We need 150 a year of the main shell of a crawler's electronics box: roof, front and rear. Two flat side plates, 1.52 mm thick, close its sides and bring the box to 92 mm wide, 145 mm long and 44.6 mm high. Positions are from the middle of the lower edge, x to the crawler's left, then height. In front come a camera mount with a 32 mm thread at (-16, 20.9) and a lamp with a 20.2 mm spigot at (24.5, 24.6). At the rear are the same two at (-20.5, 20.9) and (11.5, 26.6), and an M16 cable connector at (30, 13.2), which may be hauled straight out with 150 N. The box is seen by customers, wiped often and must keep out splashes. The workshop's narrowest press brake die is 12 mm wide.

Three walls from one blank need only two bends and leave no seams at the roof's front and rear edges. The sheet is 304, 1.52 mm thick. It welds to the side plates and is polished afterwards, so there is no paint to wear off.

The blank is 88.96 mm wide, which leaves the side plates their place within 92 mm. The inside bend radius equals the sheet's thickness.

All five openings are laser-cut in the flat: 32.3, 20.5 and 16.3 mm, each 0.3 mm over what passes through. The highest one, for the camera, ends about 6.2 mm from the bend's centre line. Half the die is 6 mm, so the hole doesn't get pulled out of round. At the rear, the narrowest web, between lamp and connector, is 4.4 mm. How far the thin rear wall gives under 150 N is to be tested.

The model, in CadQuery:

```python
"""Hood."""

import cadquery as cq

HEIGHT = 110
AXLE_Z = 43
MOTOR_OFFSET = 7
TUBE_D = 40
TUBE_Z = AXLE_Z - MOTOR_OFFSET
DECK_T = 6.35
BOX_W = 92
BOX_L = 145
TRAY_T = 3.04
DECK_Z = TUBE_Z + TUBE_D / 2
TRAY_Z = DECK_Z + DECK_T
FLOOR_Z = TRAY_Z + TRAY_T
WALL, BEND_R = 1.52, 1.52
BOX_H = HEIGHT - FLOOR_Z
HOOD_W = BOX_W - 2 * WALL
FRONT, REAR = -1, 1
CAMERA_Z = 86.3
CAMERA_X = {FRONT: -16, REAR: -20.5}
LAMP_AT = {FRONT: (24.5, 90), REAR: (11.5, 92)}  # both openings lie clear of the brake's die
CONNECTOR_AT, CONNECTOR_HOLE = (30, 78.6), 16.3  # M16 x 1.5; a frame welded inside the box's lower edge keeps the connector's hexagon from turning
BEZEL_HOLE = 32.3
LAMP_HOLE = 20.5


def wall_plane(end, z=0):
    """The outer face of the front or rear wall, looking outward, with y up."""
    return cq.Plane(origin=(0, end * BOX_L / 2, z), xDir=(-end, 0, 0), normal=(0, end, 0))


def hood_openings():
    """End, x, z above the box's lower edge, and diameter of each."""
    holes = [(end, CAMERA_X[end], CAMERA_Z, BEZEL_HOLE) for end in (FRONT, REAR)]
    holes += [(end, *LAMP_AT[end], LAMP_HOLE) for end in (FRONT, REAR)] + [(REAR, *CONNECTOR_AT, CONNECTOR_HOLE)]
    return [(end, x, z - FLOOR_Z, d) for end, x, z, d in holes]


def box_block(inset):
    """The box's side outline across the hood's width, standing on the XY plane."""
    return (
        cq.Workplane("XY")
        .box(HOOD_W, BOX_L - 2 * inset, BOX_H - inset, centered=(True, True, False))
        .edges("|X and >Z")
        .fillet(BEND_R + WALL - inset)
    )


hood = box_block(0).cut(box_block(WALL))
for end, x, z, d in hood_openings():
    opening = cq.Workplane(wall_plane(end)).moveTo(-end * x, z).circle(d / 2).extrude(-WALL)
    hood = hood.cut(opening)

result = hood
```
